Outer shield of a two-high module receptacle, 300,000 a year, 11 g at most. Datum: mouth x = 0, counted rearward; lower wall edges z = 0. Board: z -0.5, 1.05 mm plated holes, no solder. Grounding strips are hemmed over the rim, 20.9 wide each side, 11.5 on top.

- Inside: 14.0 wide, roof at z 24.75, rear wall at x 62.95.
- Divider: two 0.4 mm decks, middles at z 9.4 and 15.6. Side tabs up to 2 wide, fitted straight, 18 across: upper x 7.8 and 28.6, lower 12 and 33. Flush keys at 2.85.
- Floor: clips on from below; its side windows end at z 3.6, at x 4.2, 15.5 and 31.5. Its ledges, z 0 to 0.25, lie under the side walls at x 1 to 2.2, 7.5 to 10.2, 20.8 to 26.2, 36.8 to 42.2 and 44.8 to 47.7.
- Connector: enters from behind. Lugs 16 across, 4.6 high, centred at z 7.2, front at x 59.15. Roof ribs at y ±4 end at x 56.7.

The divider pulls forward with 90 N. Air must carry off 3 W.

Nickel silver needs no plating on its cut edges. At 0.25 mm the shell weighs about 9 g; at 0.4 it would pass 14. It is one progressive-die stamping: roof, sides and rear wall.

The divider's straight tabs measure 18 mm across and can't enter a 14 mm channel, so the far wall leaves the die 28 degrees open and closes over them. The rear wall stays flat until the connector is in. It then folds down on a slotted hinge, and two side tabs bend over it.

Thirteen pins stand on 0.5 mm shoulders. Each is 1.2 mm wide, with an eye that closes in its 1.05 hole. Lanced catches lean out 0.3 mm with their tips just under the floor's window tops. Notches take the connector's lugs, and two pressed bridges in the roof stop its ribs. The vents are 2 mm holes, 33 a side and 16 on top.

The part in CadQuery (millimetres):

```python
"""Shell. Roof, sides and rear wall in one stamping, which leaves the die open. The far wall is closed over the divider's tabs;
once the connector is in, the rear wall is folded down and two tabs are bent over it. It is drawn closed.
The mouth lies at x = 0 and the rear at negative x, so each x of the brief has a minus here."""

import cadquery as cq
from math import cos, radians, sin

T, BEND_R = 0.25, 0.25  # nickel silver strip, inside radius
PORT_W = 14
PORT_H = 8.95
LENGTH, HEIGHT, STANDOFF = 63.2, 25, 0.5
PLAY, CLEAR = 0.05, 0.15
INNER, OUTER, MID = PORT_W / 2, PORT_W / 2 + T, HEIGHT / 2
LAP = OUTER + T / 2  # middle of what lies flat against a side wall
REAR, FOLD_Z = -LENGTH + T, HEIGHT - T - BEND_R  # inner face of the rear wall; where the roof's folds end
VENT_D, VENT_X, VENT_PITCH, VENT_COLUMNS, SIDE_ROWS, TOP_ROWS = 2, -12, 4.5, 11, 6.35, 4
PIN_X, PIN_PITCH, PIN_COUNT, REAR_PIN_PITCH, SHOULDER_W, FOOT_W = -11.5, 8, 5, 4.2, 2, 1.2
PIN = dict(length=3, root=0.8, stem=0.55, width=1.2, eye=1.95, web=0.27)  # for plated holes of 1.05
CORNER_L, CORNER_H, HINGE_W, HINGE_SLOT_Y, HINGE_SLOT_W = 1.5, 1, 12, 2.9, 0.6
FLANGE_L, FLANGE_R, FLANGES = 3.8, 0.4, [(0, 4.5), (10.3, 22.5)]
BRIDGE_X, BRIDGE_Y, BRIDGE_L, BRIDGE_W, BRIDGE_H = -56, 3.5, 2, 1.3, 0.35
LUG_L = 3.75
LUG_Z = 7.2
LUG_H = 4.6
LOCK_X, LOCK_JOG, LOCK_Y, LOCK_Z, LOCK_W, LOCK_L, LOCK_R = -60.9, 1.3, 6.2, 13, 4, 1.5, 0.2  # tabs that lock the rear wall
FLOOR_L = 47.7
LEDGES = [(-FLOOR_L, -44.8), (-42.2, -36.8), (-26.2, -20.8), (-10.2, -7.5)]  # they lie under the side walls
FOOT_X = [-15.5, -31.5]
EAR_W = 3.8
EAR_LEG = 0.8
EAR_NOTCH = 0.7
EARS = [(x, EAR_W) for x in FOOT_X] + [(-4.2, 3)]  # x, width; the front one lies under the EMI spring
LEDGES += [(-2.2, -1)]
WINDOW_TOP = 3.6
CATCH_L = 1.6
CATCH_RISE = 11
CATCHES = [(x, width - 2 * EAR_LEG - 0.4) for x, width in EARS]
CATCH_Z = WINDOW_TOP - CATCH_L  # its root; its tip holds the floor up against the walls
DECK = MID - T - PORT_H  # from the middle to the belly plane of each port
DECK_T = 0.4
TABS = [(-7.8, 1.4, 1), (-28.6, 2, 1), (-12, 2, -1), (-33, 2, -1)]  # x, width, upper or lower deck
KEYS = [(-2.85, 1.3, level) for level in (1, -1)]  # flush tabs under the EMI springs
SLIT_H = 0.55
SLOT = 0.45
SPRING_T = 0.05
RIM = T / 2 + SPRING_T  # the rim is notched so deep, and the hems end flush with the mouth
BAND_CHAMFER = 1
SIDE_FINGERS = 10
SHORT_FINGERS = 6
FINGER_PITCH = 2.33
FINGER_GAP = 0.45


def strip(z, height, *corners):
    """An upright bent strip from its middle line; a corner's radius is the inside one."""
    points = [cq.Vector(*c[:2]) for c in corners]
    normals = [(b - a).normalized().cross(cq.Vector(0, 0, 1)) for a, b in zip(points, points[1:])]
    normals = [normals[0], *normals, normals[-1]]
    mitres = [(m + n) * (T / 2 / (1 + m.dot(n))) for m, n in zip(normals, normals[1:])]
    sides = [p + m for p, m in zip(points, mitres)] + [p - m for p, m in zip(points, mitres)][::-1]
    body = cq.Workplane("XY", origin=(0, 0, z)).polyline([(p.x, p.y) for p in sides]).close().extrude(height)
    for i in range(1, len(points) - 1):
        p, inward, radius = points[i], mitres[i], corners[i][2]
        if inward.dot(points[i - 1] + points[i + 1] - p * 2) < 0:
            inward = inward * -1
        for corner, r in ((p + inward, radius), (p - inward, radius + T)):
            nearest = cq.selectors.NearestToPointSelector((corner.x, corner.y, z + height / 2))
            body = body.edges(nearest).fillet(r)
    return body


def span(face, u0, u1, v0, v1):
    """A rectangle of sheet between its edges, on the given workplane."""
    return face.moveTo((u0 + u1) / 2, (v0 + v1) / 2).rect(abs(u1 - u0), abs(v1 - v0)).extrude(T)


def needle(face, length, root, stem, width, eye, web):
    """An eye-of-needle press-fit pin that hangs from the origin. Its eye runs through all that is wider than the hole."""
    centre, neck = -0.4 * length, -0.82 * length
    return (
        face.moveTo(root / 2, 0)
        .threePointArc((width / 2, centre), (stem / 2, neck))
        .lineTo(stem / 2, stem / 2 - length)
        .lineTo(stem / 4, -length)
        .lineTo(-stem / 4, -length)
        .lineTo(-stem / 2, stem / 2 - length)
        .lineTo(-stem / 2, neck)
        .threePointArc((-width / 2, centre), (-root / 2, 0))
        .close()
        .moveTo(0, centre)
        .ellipse(width / 2 - web, eye / 2)
        .extrude(T)
    )


def add_board_pins(wall, face, places):
    """Press-fit pins on their stand-off shoulders."""
    for u in places:
        wall = wall.union(span(face, u - SHOULDER_W / 2, u + SHOULDER_W / 2, -STANDOFF, T))
        wall = wall.union(needle(face.center(u, -STANDOFF), **PIN))
    return wall


def staggered_vents(columns):
    return [(VENT_X - i * VENT_PITCH, y) for i in columns for y in ((-TOP_ROWS, TOP_ROWS) if i % 2 else (0,))]


def spring_half(fingers):
    return (fingers * FINGER_PITCH - FINGER_GAP) / 2


def rim_notch(face, fingers, middle=0):
    """Room for a spring's hem."""
    half = spring_half(fingers) - BAND_CHAMFER + CLEAR
    return span(face, -RIM, 0, middle - half, middle + half)


def side_wall():
    """A side wall on its fold, with its pins, the catches for the floor and the tab that locks the rear wall."""
    face = cq.Workplane("XZ", origin=(0, OUTER, 0))
    wall = (
        span(face, -LENGTH + CORNER_L, 0, 0, FOLD_Z)
        .union(span(face, REAR + BEND_R, 0, 0, HEIGHT - CORNER_H))
        .union(span(face, -LENGTH, REAR + BEND_R, FLANGES[1][1] + T, HEIGHT - CORNER_H))
        .cut(span(face, -LENGTH, REAR + LUG_L + 2 * PLAY, LUG_Z - LUG_H / 2 - CLEAR, LUG_Z + LUG_H / 2 + CLEAR))
        .cut(span(face, -LENGTH, LOCK_X + SLOT, LOCK_Z - LOCK_W / 2 - T, LOCK_Z + LOCK_W / 2 + T))
        .cut(rim_notch(face, SIDE_FINGERS, MID))
    )
    for x0, x1 in LEDGES:
        wall = wall.cut(span(face, x0 - CLEAR, x1 + CLEAR, 0, T))
    for x, width in EARS:
        wall = wall.cut(span(face, x - width / 2 - CLEAR, x + width / 2 + CLEAR, 0, EAR_NOTCH))
    for x in FOOT_X:
        wall = wall.union(span(face, x - FOOT_W / 2, x + FOOT_W / 2, -STANDOFF, EAR_NOTCH))
    for x, width in CATCHES:
        wall = wall.cut(span(face, x - width / 2, x + width / 2, CATCH_Z, CATCH_Z + CATCH_L))
    wall = add_board_pins(wall, face, [PIN_X - i * PIN_PITCH for i in range(PIN_COUNT)])
    for x, width, level in TABS + KEYS:  # most of the play lies in front, so that the latches can't shift back
        z = MID + level * (DECK - DECK_T / 2)
        wall = wall.cut(span(face, x - width / 2 - PLAY, x + width / 2 + CLEAR, z - SLIT_H / 2, z + SLIT_H / 2))
    wall = wall.cut(
        face.center(VENT_X - (VENT_COLUMNS - 1) * VENT_PITCH / 2, MID)
        .rarray(VENT_PITCH, SIDE_ROWS, VENT_COLUMNS, 3)
        .circle(VENT_D / 2)
        .extrude(T)
    )

    out, up = CATCH_L * sin(radians(CATCH_RISE)), CATCH_Z + CATCH_L * cos(radians(CATCH_RISE))
    for x, width in CATCHES:  # lanced
        wall = wall.union(
            cq.Workplane("YZ", origin=(x, 0, 0))
            .polyline([(INNER, CATCH_Z), (OUTER, CATCH_Z), (OUTER + out, up), (INNER + out, up)])
            .close()
            .extrude(width / 2, both=True)
        )

    # locking tab, jogged inward under the upper flange
    side, behind = OUTER - T / 2, -LENGTH - T / 2
    wall = wall.union(
        strip(
            LOCK_Z - LOCK_W / 2,
            LOCK_W,
            (LOCK_X + SLOT, side),
            (LOCK_X, side, BEND_R),
            (LOCK_X - LOCK_JOG, LOCK_Y, BEND_R),
            (behind, LOCK_Y, LOCK_R),
            (behind, LOCK_Y - LOCK_L),
        )
    )

    folded = (
        cq.Workplane("XZ", origin=(0, INNER - BEND_R, 0))
        .moveTo((-LENGTH + CORNER_L) / 2, HEIGHT - T / 2)
        .rect(LENGTH - CORNER_L, T)
        .revolve(90, (0, FOLD_Z), (-1, FOLD_Z))
    )
    return folded.union(wall)


def rear_wall():
    """The rear wall on its fold, with its pins, and four flanges that lap the sides above and below the lugs."""
    back, tip = -LENGTH + T / 2, -LENGTH + FLANGE_L
    flanges = cq.Workplane("XZ")
    for z0, z1 in FLANGES:
        flanges = flanges.union(
            cq.Workplane("XZ")
            .moveTo((-LENGTH + tip) / 2, (z0 + z1) / 2)
            .rect(FLANGE_L, z1 - z0)
            .extrude(PORT_W, both=True)
            .edges("|Y and >X")
            .fillet(FLANGE_R)
        )
    wall = strip(0, HEIGHT, (tip, -LAP), (back, -LAP, BEND_R), (back, LAP, BEND_R), (tip, LAP)).intersect(flanges)

    face = cq.Workplane("YZ", origin=(-LENGTH, 0, 0))
    wall = wall.union(span(face, -INNER + T, INNER - T, 0, HEIGHT - CORNER_H))
    wall = wall.union(span(face, -HINGE_W / 2, HINGE_W / 2, 0, FOLD_Z))
    wall = add_board_pins(wall, face, [-REAR_PIN_PITCH, 0, REAR_PIN_PITCH])
    for s in (-1, 1):  # slits for the locking tabs
        wall = wall.cut(
            span(face, s * (LOCK_Y - T / 2 - LOCK_R), s * (LOCK_Y + T), LOCK_Z - LOCK_W / 2 - T, LOCK_Z + LOCK_W / 2 + T)
        )

    hinge = (
        cq.Workplane("YZ", origin=(REAR + BEND_R, 0, 0))
        .moveTo(0, HEIGHT - T / 2)
        .rect(HINGE_W, T)
        .revolve(90, (0, FOLD_Z), (-1, FOLD_Z))
    )
    # two slots weaken the rear wall's fold
    slots = (
        face.pushPoints([(y, HEIGHT - CORNER_H / 2) for y in (-HINGE_SLOT_Y, HINGE_SLOT_Y)])
        .rect(HINGE_SLOT_W, CORNER_H)
        .extrude(T + BEND_R)
    )
    return wall.union(hinge).cut(slots)


# the roof, with its vents and the bridges' cuts
top = cq.Workplane("XY", origin=(0, 0, HEIGHT - T))
roof = (
    span(top, -LENGTH + CORNER_L, 0, BEND_R - INNER, INNER - BEND_R)
    .union(span(top, REAR + BEND_R, 0, -HINGE_W / 2, HINGE_W / 2))
    .cut(rim_notch(top, SHORT_FINGERS))
    .cut(top.pushPoints(staggered_vents(range(VENT_COLUMNS))).circle(VENT_D / 2).extrude(T))
    .cut(top.pushPoints([(BRIDGE_X, -BRIDGE_Y), (BRIDGE_X, BRIDGE_Y)]).rect(BRIDGE_W, BRIDGE_L).extrude(T))
)

side = side_wall()
shell = side.mirror("XZ").union(side).union(roof)

end, flat = BRIDGE_L / 2, BRIDGE_L / 2 - BRIDGE_H
for y in (-BRIDGE_Y, BRIDGE_Y):  # two bridges stop the housing
    shell = shell.union(
        cq.Workplane("YZ", origin=(BRIDGE_X, y, HEIGHT))
        .polyline(
            [
                (-end, 0),
                (-end, -T),
                (-flat, -T - BRIDGE_H),
                (flat, -T - BRIDGE_H),
                (end, -T),
                (end, 0),
                (flat, -BRIDGE_H),
                (-flat, -BRIDGE_H),
            ]
        )
        .close()
        .extrude(BRIDGE_W / 2, both=True)
    )

result = shell.union(rear_wall())
```
